Two swivelling supports hold the tube while a hand bender's die pushes it between them. Design the support. Heights are from the top of its post's flange.

- Post: 12 mm diameter, flange 24 mm, with a 1.5 mm radius where they meet. A cap 14 mm across and 2 mm thick sits on the post's end, 27.5 mm up, and keeps the support on.
- Tube: 22.2 mm or 19.05 mm outside, soft copper, chosen by turning the support by hand. The tube's axis is 14.5 mm up.
- Load: 2.1 kN square to the tube, which must not be dented. The support turns through 45 degrees under this load as the tube bends.
- End play on the post: 0.1 to 0.6 mm. The cap must not stand out above the support.
- Room: 30 mm round the post's axis, 40 mm high.
- Damp, dusty sites; 8,000 a year.

A soft tube wants a long, smooth groove, so I make a 33 mm square block with one groove on each of two opposite sides. The larger groove is 6 mm deep and 20 mm wide at its mouth: 2.1 kN over 33 x 20 mm is 3.2 MPa.

Glass-filled nylon (PA6-GF30) turns on the steel post without a bush. The bore is 12.3 mm at its narrowest, and averaged over its 27 mm length the pressure is about 6.5 MPa. Between bore and grooves 3.9 to 4.3 mm of wall remains.

At 8,000 a year the block is injection moulded, with side slides for the grooves. Pockets from the sole and slots from the top core out the thick places, and the grooves stay unbroken. A ledge inside leaves 0.3 mm of end play under the cap, whose head lies below the bevelled top.

The part in CadQuery (millimetres):

```python
"""Large block: the support, with its sole on z = 0.

The sole lies 0.15 mm above the top of the post's flange, in the middle of its end play.
AXIS_Z and POST_L are measured from the flange's underside.
"""

import math
import cadquery as cq

INCH = 25.4
AXIS_Z = 18  # height of the grooves' axis, from the underside of the post's flange
GROOVE_PLAY = 0.2  # over the tube's outside diameter
POST_D = 12
POST_L = 31
FLANGE_T = 3.5
CAP_D = 14
BLOCK, BLOCK_H, BLOCK_PLAY, BLOCK_R = 33, 31, 0.15, 1
SOLE_Z = FLANGE_T + BLOCK_PLAY  # a block's heights are measured from its sole
LARGE_SHOULDER, BLOCK_CROWN = 26, 23
RECESS, RECESS_DEPTH, CORE_HOLE, CORE_HOLE_AT, CORE_HOLE_DEPTH = 22, 2, 4, 7.6, 4
LARGE_GROOVES = {0: (7 / 8, 6), 180: (3 / 4, 6.5)}  # side: tube in inches (ASTM B280), depth
HUB_D, POCKET_DRAFT = 16.4, 0.6
CORE_SLOT, CORE_SLOT_DEPTH = 2.1, 8.5  # two edges of the recess go deeper, to core the thick upper lips from behind
LARGE_POCKETS = [(14, 28.5, 27.5, 9), (15.5, 28.5, 20, 9), (23, 28.5, 5, 2)]  # cored from the sole: length, width, depth, rib across


def tan(degrees):
    return math.tan(math.radians(degrees))


def rounded(length, width):
    return cq.Sketch().rect(length, width).vertices().fillet(1).reset()


def block_pockets(hub, pockets):
    """Pairs of pockets round a hub, drawn up from z = 0."""
    cores = cq.Workplane("XY")
    for length, width, depth, rib in pockets:
        pocket = (
            cq.Workplane("XY", origin=(0, (width + rib) / 4, 0))
            .placeSketch(rounded(length, (width - rib) / 2))
            .extrude(depth, taper=POCKET_DRAFT)
        )
        cores = cores.add(pocket) if not cores.objects else cores.union(pocket)
    cores = cores.cut(cq.Workplane(obj=cq.Solid.makeCone(hub / 2, hub / 2 + BLOCK_H * tan(POCKET_DRAFT), BLOCK_H)))
    return cores, cores.mirror("XZ")


block = (
    cq.Workplane("XY")
    .rect(BLOCK, BLOCK)
    .workplane(offset=LARGE_SHOULDER)
    .rect(BLOCK, BLOCK)
    .workplane(offset=BLOCK_H - LARGE_SHOULDER)
    .rect(BLOCK_CROWN, BLOCK_CROWN)
    .loft(ruled=True)
    .edges("not(<Z or >Z)")
    .fillet(BLOCK_R)
)

for angle, (inches, depth) in LARGE_GROOVES.items():
    radius = (inches * INCH + GROOVE_PLAY) / 2
    groove = (
        cq.Workplane("XZ")
        .center(BLOCK / 2 - depth + radius, AXIS_Z - SOLE_Z)
        .circle(radius)
        .extrude(30, both=True)
        .rotate((0, 0, 0), (0, 0, 1), angle)
    )
    block = block.cut(groove)

# What the mould's upper and lower cores leave free in a block.
waist, floor, ledge = AXIS_Z - SOLE_Z, BLOCK_H - RECESS_DEPTH, POST_L - SOLE_Z - BLOCK_PLAY
bore, head = POST_D / 2 + 0.15, CAP_D / 2 + 0.3

post_hole = (
    cq.Workplane("XZ")
    .polyline([
        (0, 0),
        (bore + 1.1, 0),
        (bore + 0.15, 1),
        (bore, waist),
        (bore + 0.15, ledge),
        (head, ledge),
        (head + 0.1, floor),
        (0, floor),
    ])
    .close()
    .revolve(360, (0, 0, 0), (0, 1, 0))
)
recess = (
    cq.Workplane("XY", origin=(0, 0, BLOCK_H))
    .placeSketch(rounded(RECESS, RECESS))
    .extrude(-RECESS_DEPTH, taper=1)
)
core_holes = (
    cq.Workplane("XY", origin=(0, 0, floor))
    .pushPoints([(CORE_HOLE_AT, -CORE_HOLE_AT), (-CORE_HOLE_AT, CORE_HOLE_AT)])
    .circle(CORE_HOLE / 2)
    .extrude(-CORE_HOLE_DEPTH, taper=3)
)
core_slots = (
    cq.Workplane("XY", origin=(0, 0, BLOCK_H))
    .placeSketch(rounded(RECESS, RECESS).rect(RECESS - 2 * CORE_SLOT, RECESS, mode="s"))
    .extrude(-CORE_SLOT_DEPTH, taper=1)
)
block = block.cut(post_hole).cut(recess).cut(core_holes).cut(core_slots)

for pockets in block_pockets(HUB_D, LARGE_POCKETS):
    block = block.cut(pockets)

result = block
```
